- Last gear before the reducer that turns a robot's turret. Cables pass through its middle.
- Datum: the gear's axis and the lower face of the meshing idler's teeth.
- Idler: 72 teeth, module 2.5, 20° pressure angle, 24 mm wide, 208.75 mm away.
- Reducer input below: a hollow shaft with a 130 mm outside, an 82 mm bore and eight M6 threads on a 114 mm circle. Its end stands 4 mm above the datum.
- A cable tube of 75 mm outside diameter passes through and turns at another speed. A 75 × 95 × 10 lip seal must keep gear grease out of the gap.
- Room: 128 mm radius, from 3 mm below the datum to 26 mm above.
- Torque 300 N m at peak, both ways; about 790 rpm.
- One per robot, 60 a year.

Centre distance and idler fix the tooth count: 2 × 208.75 / 2.5 − 72 = 95. The peak force at the teeth is 300 / 0.119 = 2.5 kN, about 95 MPa at the root over a 24 mm face. Hobbed teeth in 16MnCr5, case-hardened against wear, are enough; I leave out tooth grinding.

The rest is stacked within the same 24 mm. A recess 4 mm deep underneath centres the gear on the shaft's 130 mm outside. On top, a recess of 128 × 7 mm takes the M6 heads, which end 1 mm below the face and so clear the cover. That leaves 13 mm of steel under the heads.

Inside the screw circle a 95 mm seat, 10 mm deep, holds the lip seal. A 3 mm ledge with an 82 mm bore is left beneath it. The seal thus needs no carrier of its own and no extra height.

CAD program (build123d, mm):

```python
"""Centre gear."""

from math import acos, cos, degrees, pi, radians, sin, tan
from build123d import *

CLEAR = {3: 3.4, 4: 4.5, 5: 5.5, 6: 6.6, 8: 9, 10: 11, 12: 13.5, 16: 17.5, 20: 22, 24: 25}
LEAD_IN = 1
J1_INPUT_D = 130
J1_INPUT_CIRCLE = 114
J1_HOLLOW = 82
MODULE, BACKLASH, FACE_WIDTH = 2.5, 0.1, 24
CENTRE_TEETH = 95
PILOT = 4  # depth of a locating recess
TUBE_D = 75
TUBE_SEAL, HEAD_ROOM = (TUBE_D, 95, 10), (128, 7)
DOWN = (Align.CENTER, Align.CENTER, Align.MAX)
OVER = Rot(180, 0, 0)


def polar(radius, angle, centre=(0, 0)):
    return centre[0] + radius * cos(radians(angle)), centre[1] + radius * sin(radians(angle))


def circle_of(d, count, start=0, centre=(0, 0)):
    """The places of a bolt circle."""
    return [polar(d / 2, start + 360 * k / count, centre) for k in range(count)]


def on_top(z, places=((0, 0),)):
    return Locations(*[Pos(x, y, z) for x, y in places])


def from_below(z, places=((0, 0),)):
    return Locations(*[Pos(x, y, z) * OVER for x, y in places])


def gear_outline(teeth):
    """Involute teeth of 20 degrees, the first one on +X."""
    pitch = MODULE * teeth / 2
    base, tip, root = pitch * cos(radians(20)), pitch + MODULE, pitch - 1.25 * MODULE
    involute = lambda r: tan(acos(min(base / r, 1))) - acos(min(base / r, 1))
    half = lambda r: degrees((pi * MODULE / 2 - BACKLASH) / (2 * pitch) + involute(pitch) - involute(r))
    start = max(base, root)
    step = 360 / teeth
    with BuildLine() as tooth:
        for hand in (-1, 1):
            ThreePointArc(*[polar(r, hand * half(r)) for r in (start, pitch, tip)])
            if start > root:
                Line(polar(root, hand * half(start)), polar(start, hand * half(start)))
        ThreePointArc(polar(tip, -half(tip)), (tip, 0), polar(tip, half(tip)))
        ThreePointArc(polar(root, half(start)), polar(root, step / 2), polar(root, step - half(start)))
    return Face(Wire([edge.rotate(Axis.Z, k * step) for k in range(teeth) for edge in tooth.edges()]))


def recess(d, depth):
    Cylinder(d / 2, depth, align=DOWN, mode=Mode.SUBTRACT)


def lead_in(d, size=LEAD_IN):
    Cone(d / 2, d / 2 + size, size, align=DOWN, mode=Mode.SUBTRACT)


def seat(d, depth, size=LEAD_IN):
    """A bored seat with its lead-in."""
    recess(d, depth)
    lead_in(d, size)


CENTRE_BOLTS = circle_of(J1_INPUT_CIRCLE, 8)

with BuildPart() as gear:
    extrude(gear_outline(CENTRE_TEETH), FACE_WIDTH, dir=(0, 0, 1))
    with from_below(0):
        seat(J1_INPUT_D, PILOT)
        Hole(J1_HOLLOW / 2)
    with on_top(FACE_WIDTH):
        recess(*HEAD_ROOM)
    with on_top(FACE_WIDTH - HEAD_ROOM[1]):
        seat(TUBE_SEAL[1], TUBE_SEAL[2])
    with on_top(FACE_WIDTH, CENTRE_BOLTS):
        Hole(CLEAR[6] / 2)

result = gear.part
```
